Requirements for the adjustable end stop of a derailleur's travel, two per derailleur, 100,000 a year.

Heights are from the top seat of an aluminium lug:

- M3 × 0.5 thread in the lug, from 0 to 5.5 mm down.
- The swinging pad that it stops is 13.9 mm down at the basic setting. The mechanic moves the stop point up to 0.5 mm higher or 1.5 mm lower, and the pad may then meet the screw up to 19° off square.
- A coil spring round the screw, 4.6 mm outside and 3.4 mm inside, stands on the seat and keeps the thread loaded. It should be 11.1 mm long at the basic setting.
- Other parts pass 3 mm from the axis.
- Push from the pad: 261 N.
- Flat screwdriver; road salt.

Length follows from the stack: 13.9 mm down to the pad and 11.1 mm of spring above the seat make 25 mm under the head.

The tip is the part that matters. A flat end would meet a tilted pad on its edge, dent it and spoil the setting. I dome it to a 5 mm radius. At the rim the dome slopes by 17°, so the pad touches the curve except in the low screw's last quarter turn inward, where it meets the rim.

The head is 5.2 mm across: wider than the 4.6 mm spring it holds down, and 0.4 mm clear of the parts that pass at 3 mm. It is 2.6 mm high with a slot 0.8 mm wide and 1.1 mm deep.

Material is 304 stainless, cold headed with the dome formed in the die and the thread rolled. Plating thick enough for salt would tighten so fine a thread. Pushed squarely with 261 N, the 2.39 mm core sees about 58 MPa. The worst case is a pad 19° off square with the screw turned 1.5 mm in. Then 9.9 mm of screw hangs below the lug, and 85 N of the push is sideways. The line of the push crosses the screw's axis 5.3 mm below the lug, so it bends the core there with 450 N·mm, or about 340 MPa; with the push along the axis that makes about 390 MPa. Soft 304 yields at about 210 MPa and would bend, so the screws must be cold worked to class A2-70, which yields at 450 MPa.

The part in CadQuery (millimetres):

```python
"""Limit screw, tip down. z = 0 is the underside of the head, 11.1 mm above the lug's seat at the basic setting."""

from math import asin, cos, sin
import cadquery as cq

LIMIT_L = 25
LIMIT_HEAD, LIMIT_EDGE, LIMIT_SLOT = (5.2, 2.6), 0.3, (0.8, 1.1)
LIMIT_TIP = 5  # radius of the domed tip
LOW = (True, True, False)

head = (
    cq.Workplane("XY")
    .circle(LIMIT_HEAD[0] / 2)
    .extrude(LIMIT_HEAD[1])
    .faces(">Z")
    .edges()
    .fillet(LIMIT_EDGE)
)

tip = asin(3 / 2 / LIMIT_TIP)  # half angle of the dome
tip_z = LIMIT_TIP - LIMIT_L
stem = (
    cq.Workplane("XZ")
    .moveTo(0, -LIMIT_L)
    .threePointArc(
        (LIMIT_TIP * sin(tip / 2), tip_z - LIMIT_TIP * cos(tip / 2)),
        (3 / 2, tip_z - LIMIT_TIP * cos(tip)),
    )
    .lineTo(3 / 2, 0)
    .lineTo(0, 0)
    .close()
    .revolve(360, (0, 0, 0), (0, 1, 0))
)

slot = cq.Workplane("XY", origin=(0, 0, LIMIT_HEAD[1] - LIMIT_SLOT[1])).box(
    2 * LIMIT_HEAD[0], *LIMIT_SLOT, centered=LOW
)

result = head.union(stem).cut(slot)
```
